Design the top half of a toy quadcopter's body, white, 200,000 a year. Heights run from the floor, y rearward from the rotors' middle. It meets the lower half at 19.5 mm: a body 29 wide and 62 long, with arms at 40° to rotor axes at x ±42.5, y ±41.3.

On each axis, a 3 x 2 mm thrust bush, its lower face at 22.6, takes 0.2 N of lift, or 39 N when a propeller (hub from 26.2) is pulled off. Each motor, 7 across and 5.7 inboard, ends at 19.0 and must not climb out. Screws, 1.4 x 4, come from below: one 30 inboard of each axis, two 4.8 outboard and 3.9 to either side. Their heads seat at 17.8 inboard and 18.3 outboard. Round each inboard screw the lower half has a locating ring, 3.1 wide inside across the arm, with its floor at 18.8.

Hold down the battery case (22.9 wide, top 21.7), which slides in through the tail, and the circuit board (top 23.8). A barometer foam, 5 square, needs backing at 26.95, x -6.8, y -2. An 8 mm key passes through at y -15.2, a 14.4 mm nose ring at the front, and a lamp housing's neck, 4.8 wide up to 21.9, at each arm's end, with a flange up to 22.6 behind the end wall.

The piece is a thin cover that must also hold down much of what lies below it. ABS, injection moulded with 1.1 mm walls and parted on the seam, gives skin, bosses and ribs in one shot.

Each thrust bush presses into a 5 mm collar on four slim crush ribs. The collar ends at 25.6, so the propeller's hub clears it by 0.6. The two outboard screws sit close to the axis, where the 39 N pull arrives, and take 39 x 30/34.8 = 34 N of it, or 17 N each. The inboard boss reaches 0.7 below the seam, so it can also locate the two halves.

A small lip stands 0.2 over each motor's edge. Five ribs end at 21.9, which leaves the battery case 0.2 of play, and two more end on the board. A cross of ribs backs the foam. The key's hole is 8.6 mm, 0.3 clear all round. Six open slots in the raised panel let air in; six blind ones complete the pattern.

The model, in CadQuery:

```python
"""Upper shell."""

import math
import cadquery as cq

ROTOR_X, ROTOR_Y, ARM_ANGLE = 42.5, 41.3, 40
CORNERS = {"front left": (1, -1), "rear left": (1, 1), "rear right": (-1, 1), "front right": (-1, -1)}
SEAM_Z = 19.5
WALL = 1.1
RIB = 1.1
LIP, LIP_HIGH, LIP_PLAY = 0.55, 0.5, 0.05  # stepped seam
CRUSH = 0.1
SLIP, SNUG, DRAFT = 0.1, 0.05, 0.6  # play a side between mouldings, and where they must not wobble; degrees on ribs and in pockets
CRUSH_RIB_R = 0.15  # slim, so that the ribs give before their boss does
NOSE_Y, NOSE_R, NOSE_TILT, TAIL_Y, TAIL_RAKE = -29.7, 11.2, 5, 32, 3
FUSELAGE = [
    (NOSE_Y, NOSE_R, NOSE_R, 2, NOSE_R, 2),
    (-25, 13.2, 12.8, 2.2, 11.9, 2.9),
    (-18, 14.2, 14.1, 2.4, 12.1, 3.8),
    (-8, 14.5, 14.5, 2.6, 12.2, 3.8),
    (4, 14.6, 14.1, 2.6, 12.2, 3.8),
    (16, 14.2, 13, 2.4, 12.1, 3.9),
    (24, 13.7, 12.1, 2.2, 11.9, 4.2),
    (29, 13.3, 11.3, 2.1, 11.5, 4.5),
    (TAIL_Y, 12.6, 10, 2.1, 10.8, 4.6),
]
NACELLE_END, ARM_BLEND = 7, 2.5
ARM = [
    (-45, 5.6, 5.3, 2.3, 5.2, 2.3),
    (-37, 4.6, 4.4, 2.3, 4.2, 2.3),
    (-28, 4, 3.7, 2.3, 3.6, 2.3),
    (-20, 3.8, 3.5, 2.3, 3.3, 2.3),
    (-14, 4.3, 3.7, 2.3, 3.4, 2.4),
    (-9, 5.6, 4.6, 2.5, 3.7, 2.6),
    (-4, 6.7, 5.1, 2.6, 4.1, 2.8),
    (0, 7, 5.2, 2.6, 4.2, 2.8),
    (4, 6.4, 4.8, 2.6, 4, 2.8),
    (NACELLE_END, 5.2, 4, 2.8, 3.5, 3),
]
PANEL_Y, PANEL_L, PANEL_W, PANEL_R, PANEL_RISE, PANEL_FLANK, PANEL_Z = -2.3, 39, 11.8, 5.7, 0.8, 18, 33.8
PANEL_BLEND = 0.8
VENT_L, VENT_W, VENT_PITCH, VENT_X, VENT_Y, BLIND_DEEP = 3.2, 1.4, 5.3, 2.7, 11.2, 0.35
PORT_D, PORTS = 1, [(0, -24.2), (2, -23.4), (3.8, -22.4), (5.4, -21.2), (0, -26), (2, -25.4), (0, -27.8)]  # mirrored about x = 0
BUTTON_Y = -15.2
BUTTON_D = 8
SCOOP_W, SCOOP = 4, [(19, 32.3), (33, 28.4)]
NACELLE_VENT, DOME_D, DOME_Z = (-7, 3.7, 3.6, 1.2), 5.6, 25.3  # vent: x, y, length, width
MODULE = 0.3
PINION_TEETH = 10
WHEEL_TEETH = 28
CENTRES = MODULE * (PINION_TEETH + WHEEL_TEETH) / 2
MOTOR_D = 7
MOTOR_L = 16
MOTOR_Z = 3
MOTOR_FLOAT = 0.2
BUSH_L = 2
BUSH_PROUD = 0.2
THRUST_D = 3
THRUST_Z = 22.6
SHAFT_HOLE, COLLAR_D, COLLAR_Z = 2.05, 5, 25.6
NECK_W = 4.8
KEEL_W = 3.1
NECK_Z = (17.4, 21.9)
FLANGE = 0.7
NECK_X, WHEEL_ROOM_R = NACELLE_END - WALL, 4.9
APRON_R = 2.3
BEZEL_NECK_R = 7.2
SCREW_L = 4
PILOT_D = 1.1
CLEAR_D = 1.6
BOSS_D = 3
ARM_SCREW = (-30, 0, 17.8)
BOSS_Z = 18.8
END_SCREW, END_BLOCK_X = (4.8, 3.9, 18.3), 3.4  # one on each side of the light cover's neck
END_SCREWS = [(END_SCREW[0], side * END_SCREW[1], END_SCREW[2]) for side in (1, -1)]
SHELL_SCREWS = [ARM_SCREW, *END_SCREWS]
BOARD_Z = 23
BOARD_THICK = 0.8
BOARD_W = 22
BOARD_TOP = BOARD_Z + BOARD_THICK
FRAME_Y = 7
BAROMETER, BAROMETER_SIZE = (-6.8, -2), (2.5, 2, 0.95)  # BMP280
FOAM_W = 5
FOAM_THICK = 3
FOAM_SQUEEZE = 0.8
FOAM_Z = BOARD_TOP + BAROMETER_SIZE[2] - FOAM_SQUEEZE
BUTTON_FLANGE_Z = 31.3
BUTTON_PLAY = 0.3
CASE_W = 22.9
CASE_Z = (11.5, 21.7)
CASE_Y = (-21.3, 20.3)
CASE_CHAMFER = 1.2
CASE_TAIL_W = 17.3
BAY_PLAY = 0.2
KEEPER_Y = 21.5
BAY_X = CASE_W / 2 + BAY_PLAY
HOLD_DOWN_X, HOLD_DOWN_Y, HOLD_DOWN_THICK, HOLD_DOWN_LEAD_IN = 9.7, 10.5, 1.3, 0.7  # four ribs keep the cartridge level with its socket
CATCH_END = 39
ARMS = [
    cq.Location((sx * ROTOR_X, sy * ROTOR_Y, 0), (0, 0, 1), sy * (ARM_ANGLE if sx > 0 else 180 - ARM_ANGLE))
    for sx, sy in CORNERS.values()
]
NOSE = cq.Location((0, NOSE_Y, SEAM_Z), (1, 0, 0), 90 + NOSE_TILT)


def on_arms(shape):
    """The shape, given in an arm's frame, on all four arms."""
    return cq.Workplane("XY").newObject([shape.moved(arm) for arm in ARMS])


def drafted_rib(width, length, height, draft=DRAFT):
    """A sharp-cornered rib that stands on the origin and widens upward by the draft."""
    grow = 2 * height * math.tan(math.radians(draft))
    return (
        cq.Workplane("XY")
        .rect(width, length)
        .workplane(offset=height)
        .rect(width + grow, length + grow)
        .loft(ruled=True)
    )


def between(rows, x):
    """The row at x, on curves that pass through the given rows and never overshoot them."""
    rates = [[(v - u) / (b[0] - a[0]) for u, v in zip(a, b)] for a, b in zip(rows, rows[1:])]
    slopes = [rates[0], *([2 * p * q / (p + q) if p * q > 0 else 0 for p, q in zip(a, b)] for a, b in zip(rates, rates[1:])), rates[-1]]
    k = min(max(sum(row[0] <= x for row in rows) - 1, 0), len(rows) - 2)
    step = rows[k + 1][0] - rows[k][0]
    t = (x - rows[k][0]) / step
    return [(1 - t) ** 2 * ((1 + 2 * t) * a + t * step * p) + t * t * ((3 - 2 * t) * b + (t - 1) * step * q) for a, b, p, q in zip(rows[k], rows[k + 1], slopes[k], slopes[k + 1])]


def stations(start, end, count):
    """Places for a loft's sections, closer toward its ends."""
    steps = [k / (count - 1) for k in range(count)]
    return [start + (end - start) * (t + (1 - math.cos(math.pi * t)) / 2) / 2 for t in steps]


def oval(half, high, full, side):
    """A section for the shell on that side. Its widest line lies past the seam, which gives the rim its draft."""
    past = high * 0.022 ** (1 / (full - 1))
    high += past
    half /= (1 - (past / high) ** full) ** (1 / full)
    points = []
    for angle in range(0, 360, 15):
        s, c = math.sin(math.radians(angle)), math.cos(math.radians(angle))
        r = (abs(s) ** full + abs(c) ** full) ** (-1 / full)
        points.append(cq.Vector(0, half * r * s, -side * (past + high * r * c)))
    return cq.Wire.assembleEdges([cq.Edge.makeSpline(points, periodic=True, parameters=list(range(len(points) + 1)))])


def sculpted(rows, side, inset, rakes):
    """A loft along x through the rows, that far inside the skin; its end faces lean by the rakes."""
    sections, start, end = [], rows[0][0] + inset, rows[-1][0] - inset
    column = 2 if side > 0 else 4
    for x in stations(start, end, 20):
        row, ahead = between(rows, x), between(rows, x + 0.1)
        half, high = (row[i] - inset * math.hypot(1, (ahead[i] - row[i]) / 0.1) for i in (1, column))
        rake = rakes[0] + (rakes[1] - rakes[0]) * (x - start) / (end - start)
        sections.append(oval(half, high, row[column + 1], side).moved(cq.Location((x, 0, SEAM_Z), (0, 1, 0), rake)))
    return cq.Solid.makeLoft(sections)


def fuselage(side, inset):
    return sculpted(FUSELAGE, side, inset, (-NOSE_TILT, -side * TAIL_RAKE)).moved(cq.Location((0, 0, 0), (0, 0, 1), 90))


def hull(side, inset):
    """Fuselage and arms, blended, for the upper (1) or lower (-1) shell."""
    body = cq.Workplane(obj=fuselage(side, inset)).union(on_arms(sculpted(ARM, side, inset, (0, -side))))
    roots = body.edges().filter(lambda e: e.IsClosed() and 9 < abs(e.Center().x) < 17)
    return roots.fillet(ARM_BLEND + inset)


def canopy(inset):
    """The upper hull with its raised panel and the scoop in its tail."""
    below = 4
    grow = below * math.tan(math.radians(PANEL_FLANK)) - inset * 0.8
    panel = (
        cq.Workplane("XY", origin=(0, PANEL_Y, PANEL_Z - below))
        .placeSketch(cq.Sketch().rect(PANEL_W + 2 * grow, PANEL_L + 2 * grow).vertices().fillet(PANEL_R + grow))
        .extrude(below + 2, taper=PANEL_FLANK)
        .intersect(fuselage(1, inset).moved(cq.Location((0, 0, PANEL_RISE))))
    )
    body = hull(1, inset).union(panel)
    if not inset:
        skin = body.faces().sort(lambda f: f.Area())[-1]
        body = skin.edges().filter(lambda e: e.Center().z > PANEL_Z - below).fillet(PANEL_BLEND)  # the panel's foot
    scoop = (
        cq.Workplane("YZ")
        .polyline([*[(y, z - inset) for y, z in SCOOP], (SCOOP[1][0], SCOOP[0][1] + 0.5)])
        .close()
        .extrude(SCOOP_W / 2 + inset, both=True)
    )
    return body.cut(scoop)


def seam_band(inset, high, end):
    """What lies that far inside the skin, just above the seam, out to end on each arm."""
    beyond = cq.Workplane("XY", origin=(end + NACELLE_END, 0, SEAM_Z)).box(2 * NACELLE_END, 20, 4)
    return (
        cq.Workplane("XY", origin=(0, 0, SEAM_Z))
        .box(4 * ROTOR_X, 4 * ROTOR_Y, high, centered=(True, True, False))
        .cut(on_arms(beyond.val()))
        .intersect(hull(1, inset))
    )


def vent_places(through):
    """Three staggered rows of four; every second one is blind."""
    middle = [(0, VENT_Y - k * VENT_PITCH) for k in range(4) if (k % 2 == 0) == through]
    sides = [(x, VENT_Y - (k + 0.5) * VENT_PITCH) for x in (-VENT_X, VENT_X) for k in range(4) if (k % 2 == 1) == through]
    return middle + sides


def blind_vents(deep):
    return (
        cq.Workplane("XY", origin=(0, 0, PANEL_Z - 3))
        .pushPoints(vent_places(False))
        .slot2D(VENT_L, VENT_W, 90)
        .extrude(5)
        .cut(fuselage(1, 0).moved(cq.Location((0, 0, PANEL_RISE - deep))))
    )


def bay():
    """The battery case's way in through the tail, straight-sided above the seam."""
    half, low, high = BAY_X, CASE_Z[0], CASE_Z[1] + BAY_PLAY
    right = [(half - CASE_CHAMFER - 0.1, low - BAY_PLAY), (half - 0.1, low + CASE_CHAMFER - BAY_PLAY), (half, SEAM_Z), (half, high)]
    return (
        cq.Workplane("XZ", origin=(0, CASE_Y[0], 0))
        .polyline([*right, *[(-x, z) for x, z in reversed(right)]])
        .close()
        .extrude(CASE_Y[0] - CATCH_END)
    )


def cover_root(play, start, end):
    """The light cover's neck from start to end: a vee below the seam, and a flange above and below behind the nacelle's end wall."""
    root = cq.Workplane("XY")
    for flange, stop in ((0, end), (FLANGE, NECK_X)):
        half, keel, top = NECK_W / 2 + play, KEEL_W / 2 + play, NECK_Z[1] + flange + play
        right = [(keel, NECK_Z[0]), (half, SEAM_Z), (half, top)]
        if flange:
            right = [(keel, NECK_Z[0] - flange), *right]
        root = root.union(
            cq.Workplane("YZ", origin=(start, 0, 0))
            .polyline([*right, *[(-y, z) for y, z in reversed(right)]])
            .close()
            .extrude(stop - start)
            .edges("|X and >Z")
            .fillet(0.6)
        )
    return root


def cover_seat(play):
    """The light cover's room in a nacelle's end."""
    return cover_root(play, APRON_R + 0.2, NACELLE_END + 0.5)


def nose_hole():
    return cq.Workplane(obj=cq.Workplane("XY").cylinder(5, BEZEL_NECK_R + SLIP).val().moved(NOSE))


def crush_seat(d, length, mouth):
    """A drafted bore, open below (-1) or above (1), that grips a round part on four straight ribs, which give as it is pressed in."""
    flare = mouth * length / 2 * math.tan(math.radians(DRAFT))
    ribs = cq.Workplane("XY").polarArray((d - CRUSH) / 2 + CRUSH_RIB_R, 45, 360, 4).circle(CRUSH_RIB_R).extrude(length)
    return cq.Workplane(obj=cq.Solid.makeCone(d / 2 + SNUG - flare, d / 2 + SNUG + flare, length)).cut(ribs)


hold_down = drafted_rib(6, HOLD_DOWN_THICK, 10).faces("<Z").edges(">Y").chamfer(HOLD_DOWN_LEAD_IN)

# takes the two screws beside the light cover
end_block = (
    cq.Workplane("XY", origin=(END_BLOCK_X, 0, SEAM_Z - 1))
    .box(NACELLE_END, 2 * NACELLE_END, 7, centered=(False, True, False))
    .cut(cq.Workplane("XY", origin=(0, 0, SEAM_Z - 1)).circle(WHEEL_ROOM_R).extrude(7))
)

room = canopy(WALL)
# nose wall
room = room.cut(drafted_rib(3 * NOSE_R, 6, 26, 0.8).translate((0, NOSE_Y + WALL - 3.15, SEAM_Z - 12)))
# holds the cartridge down
room = room.cut(drafted_rib(CASE_TAIL_W - 2, RIB, 12).translate((0, KEEPER_Y, CASE_Z[1] + BAY_PLAY)))
# board clamps
for s in (1, -1):
    room = room.cut(drafted_rib(4, RIB, 8).translate((s * (BOARD_W / 2 + 2), FRAME_Y, BOARD_TOP)))
for s in (1, -1):
    for y in (HOLD_DOWN_Y, -HOLD_DOWN_Y):
        room = room.cut(hold_down.translate((s * (HOLD_DOWN_X + 3), y, CASE_Z[1] + BAY_PLAY)))
# carries the foam
for width, length in ((FOAM_W, RIB), (RIB, FOAM_W)):
    room = room.cut(drafted_rib(width, length, 7).translate((*BAROMETER, FOAM_Z + FOAM_THICK)))
room = room.cut(on_arms(end_block.val()))

# rotor collar
collar = (
    cq.Workplane("XY", origin=(0, 0, THRUST_Z + BUSH_PROUD))
    .circle(COLLAR_D / 2)
    .extrude(COLLAR_Z - THRUST_Z - BUSH_PROUD)
    .faces(">Z")
    .edges()
    .fillet(0.5)
)
# dome over the pinion
edge, rim = DOME_D / 2 - CENTRES, DOME_Z - 1.8
dome = (
    cq.Workplane("XZ")
    .moveTo(-CENTRES, DOME_Z)
    .threePointArc((edge - 1.2, DOME_Z - 0.45), (edge, rim + 0.1))
    .lineTo(edge, rim)
    .lineTo(-CENTRES, rim)
    .close()
    .revolve(360, (-CENTRES, 0, 0), (-CENTRES, 1, 0))
)
screw_boss = (
    cq.Workplane(obj=cq.Solid.makeCone(BOSS_D / 2, BOSS_D / 2 + 0.07, 3.9, cq.Vector(ARM_SCREW[0], 0, BOSS_Z)))
    .faces("<Z")
    .edges()
    .chamfer(0.25)
)
# lip over the motor
motor_lip = cq.Solid.makeCone(
    0.6, 0.7, 4.4, cq.Vector(-CENTRES - MOTOR_D / 2 + 0.7, 0, MOTOR_Z + MOTOR_L + MOTOR_FLOAT)
)
bosses = collar.union(dome).union(screw_boss).union(motor_lip)

holes = (
    crush_seat(THRUST_D, BUSH_L, -1)
    .union(cq.Solid.makeCone(THRUST_D / 2 + 0.4, THRUST_D / 2 - CRUSH, 0.55))
    .union(cq.Workplane("XY").circle(SHAFT_HOLE / 2 + SLIP).extrude(4))
    .translate((0, 0, THRUST_Z))
)
for (x, y, seat), face in zip(SHELL_SCREWS, (BOSS_Z, SEAM_Z, SEAM_Z)):
    floor = seat + SCREW_L + 0.6
    holes = holes.union(
        cq.Workplane("XZ", origin=(x, y, 0))
        .polyline([(0, face), (CLEAR_D / 2, face), (PILOT_D / 2, face + 0.3), (PILOT_D / 2, floor - 0.8), (0.25, floor), (0, floor)])
        .close()
        .revolve(360, (0, 0, 0), (0, 1, 0))
    )
x, y, length, width = NACELLE_VENT
holes = holes.union(
    cq.Workplane("XY", origin=(0, 0, SEAM_Z + 1)).pushPoints([(x, y), (x, -y)]).slot2D(length, width).extrude(5)
)
holes = holes.union(cover_seat(SLIP))

above_seam = cq.Workplane("XY", origin=(0, 0, SEAM_Z)).box(4 * ROTOR_X, 4 * ROTOR_Y, 20, centered=(True, True, False))
openings = (
    cq.Workplane("XY", origin=(0, 0, BUTTON_FLANGE_Z - 3))
    .pushPoints(vent_places(True))
    .slot2D(VENT_L, VENT_W, 90)
    .pushPoints(sorted({(s * x, y) for x, y in PORTS for s in (1, -1)}))
    .circle(PORT_D / 2)
    .pushPoints([(0, BUTTON_Y)])
    .circle(BUTTON_D / 2 + BUTTON_PLAY)
    .extrude(8)
)
shell = (
    canopy(0)
    .intersect(above_seam)
    .cut(room)
    .cut(seam_band(LIP - LIP_PLAY, LIP_HIGH + 0.1, END_BLOCK_X - 0.4))
    .union(on_arms(bosses.val()))
    .cut(on_arms(holes.val()))
    .cut(openings)
    .cut(blind_vents(BLIND_DEEP))
    .cut(nose_hole())
    .cut(bay())
)

result = shell
```
